To raise its pen, a plotter turns a stepper motor through part of a turn. The lever on the shaft lifts a ledge of the pen's slider from below and must let it float when the pen is down.

Distances run along the shaft from the motor's mounting face; heights are from the shaft's axis.

- Shaft: 5 mm, 24 mm long, with a flat 2 mm from the axis over the last 20 mm. It gets warm.
- A wall fills 0 to 5 mm, with a 22.5 mm hole round the shaft. Four screw heads on a 31 mm square stand out to 7.2 mm.
- Ledge: from 16.8 to 23 mm, where the slider's plate begins; 9 to 23 mm to one side of the shaft. Its underside travels from -8.4 to +10.6 mm.
- Load: 2 N in use; the motor can stall at 0.4 N m.
- 25 a year.

The ledge moves 19 mm. An arm of 17 mm does that in 68 degrees, and its contact stays 13 to 17 mm from the shaft, always under the ledge. Lifting 2 N takes 0.034 N m.

A 4 mm steel pin does the lifting, since a printed edge would wear. It is pressed into a reamed hole and reaches under the ledge. Nothing ties the two together, so the slider floats once the lever drops away.

The arm's tip sweeps over the motor's screw heads. A boss 4.7 mm long reaches into the wall's hole and stops at the end of the shaft's flat, which keeps the arm 1.1 mm clear of the heads.

The bore is D-shaped, and a set screw in a thread insert presses on the flat. I print it solid in PETG because the shaft is warm. It lies flat, so the 8 mm thick arm bends along its layers; a stall gives about 1 MPa.

The model, in build123d:

```python
"""Lift lever. Its bore takes the NEMA 17 shaft's flat; the pin stands on +x.

The shaft's axis is z, which points away from the motor; z = 0 is the arm's face toward the motor, 8.3 mm from the motor's mounting face."""

import math
from build123d import *

M3_CLEAR = 3.4
M5_CLEAR = 5.5
INSERT_L = 4
INSERT_WALL = 0.5
LEAD_IN = 0.4
BLOCK_W = 32
SHAFT_D, SHAFT_L, SHAFT_FLAT, FLAT_L = 5, 24, 2, 20
WALL_Y0 = BLOCK_W / 2 + 0.2
LEVER_L = 17
LEVER_T = 8
LEVER_HUB = 17
LEVER_NOSE = 9
LEVER_Y = 24.5
LEVER_BOSS_D, LEVER_BOSS = 10, LEVER_Y - (WALL_Y0 + SHAFT_L - FLAT_L) + LEAD_IN  # stops on the end of the shaft's flat
PIN_SEAT = 3.97
UP = (0, 0, 1)
DOWN = (0, 0, -1)
BACK = (0, 1, 0)
RIGHT = (1, 0, 0)
HANGING = (Align.CENTER, Align.CENTER, Align.MAX)


def plan(z):
    """Sketch plane in x and y; it extrudes upward."""
    return Plane.XY.offset(z)


def place(point, way=UP, along=None):
    """A place at the point with its z along way."""
    return Plane(point, x_dir=along or (BACK if way[0] else RIGHT), z_dir=way).location


def rectangle(u0, u1, v0, v1, r=0, mode=Mode.ADD):
    """A rectangle by its edges, in the open sketch."""
    with Locations(((u0 + u1) / 2, (v0 + v1) / 2)):
        RectangleRounded(abs(u1 - u0), abs(v1 - v0), r, mode=mode) if r else Rectangle(abs(u1 - u0), abs(v1 - v0), mode=mode)


def bore(d, depth, lead=0):
    """A hole into the face at each open location, with a lead-in chamfer."""
    Cylinder(d / 2, depth, align=HANGING, mode=Mode.SUBTRACT)
    if lead:
        Cone(d / 2, d / 2 + lead, lead, align=HANGING, mode=Mode.SUBTRACT)


def insert_hole(depth=0, d=3, length=INSERT_L):
    """Seat of a heat-set insert, with room for the screw down to depth."""
    bore(d + 2 * INSERT_WALL, length + 1)
    if depth:
        bore(M3_CLEAR if d == 3 else M5_CLEAR, depth)


lean = math.asin((LEVER_HUB - LEVER_NOSE) / 2 / LEVER_L)
flank = [(x + d / 2 * math.sin(lean), d / 2 * math.cos(lean)) for x, d in ((0, LEVER_HUB), (LEVER_L, LEVER_NOSE))]
with BuildPart() as part:
    with BuildSketch():
        Circle(LEVER_HUB / 2)
        with Locations((LEVER_L, 0)):
            Circle(LEVER_NOSE / 2)
        Polygon(*[(x, -y) for x, y in flank], *flank[::-1], align=None)
    extrude(amount=LEVER_T)
    Cylinder(LEVER_BOSS_D / 2, LEVER_BOSS, align=HANGING)
    with BuildSketch(plan(-LEVER_BOSS)):
        Circle(SHAFT_D / 2 + 0.05)
        rectangle(-SHAFT_D, SHAFT_D, SHAFT_FLAT + 0.05, SHAFT_D, mode=Mode.SUBTRACT)
    extrude(amount=LEVER_BOSS + LEVER_T, mode=Mode.SUBTRACT)
    with Locations(place((0, 0, -LEVER_BOSS), DOWN)):
        bore(SHAFT_D + 0.1, LEAD_IN, LEAD_IN)
    with Locations((LEVER_L, 0, LEVER_T)):
        bore(PIN_SEAT, LEVER_T, LEAD_IN)
    with Locations(place((0, LEVER_HUB / 2 + 1, LEVER_T / 2), BACK)):
        insert_hole(LEVER_HUB / 2 + 1, length=INSERT_L + 1)

result = part.part
```
